A lifting frame runs on wheels along upright rails. The wheels sit on small plates that stand off the frame's side wall. This part joins such a plate to the wall, one above it and one below.

- Wheel plate: 25 mm thick, 340 wide, 140 high, its outer face 103 mm from the wall. The part meets its upper or lower edge over the full width.
- The rail's inner face is 113 mm from the wall; the frame's side rollers run on it, and nothing else may touch it.
- The wall extends 260 mm to each side of the plate's middle.
- One wheel pushes with 10 kN, horizontally and along the wall, 135 mm out from it and 40 mm below the plate's centre.
- Joined permanently to painted steel.
- 160 a year.

This is a flat trapezium of 12 mm S235 plate, laser-cut and welded on. It is 340 mm wide at the wheel plate, to carry the weld along the whole edge, and 400 mm at the wall, where the moment is largest. It reaches out 103 mm, flush with the plate's outer face, and so stays 10 mm off the rail.

The lower rib works harder, since the wheel sits below the plate's centre. It takes about three quarters of the push, 7.6 kN. At 135 mm that is 1.0 kN m on a section 12 by 400 mm, or about 3 MPa. Strength is therefore no issue, and the wide root keeps the wheel from swinging along the wall. The outline is symmetrical, so the same piece serves above and below and on both sides of the machine.

The model, in build123d:

```python
"""Wheel rib."""

from build123d import *

WHEEL_PLATE_Y = 400
WHEEL_PLATE_W = 340
RIB_T, RIB_ROOT = 12, 400
STAY_Y = 297


def outline(*corners, mode=Mode.ADD):
    """A polygon in the open sketch; a third number rounds that corner."""
    face = Face(Wire.make_polygon([corner[:2] for corner in corners]))
    for u, v, *radius in corners:
        if radius:
            face = face.fillet_2d(radius[0], [face.vertices().sort_by_distance((u, v, 0))[0]])
    add(face, mode=mode)


reach = WHEEL_PLATE_Y - STAY_Y
with BuildPart() as part:
    with BuildSketch():
        outline((-RIB_ROOT / 2, 0), (RIB_ROOT / 2, 0), (WHEEL_PLATE_W / 2, reach), (-WHEEL_PLATE_W / 2, reach))
    extrude(amount=RIB_T / 2, both=True)

result = part.part
```
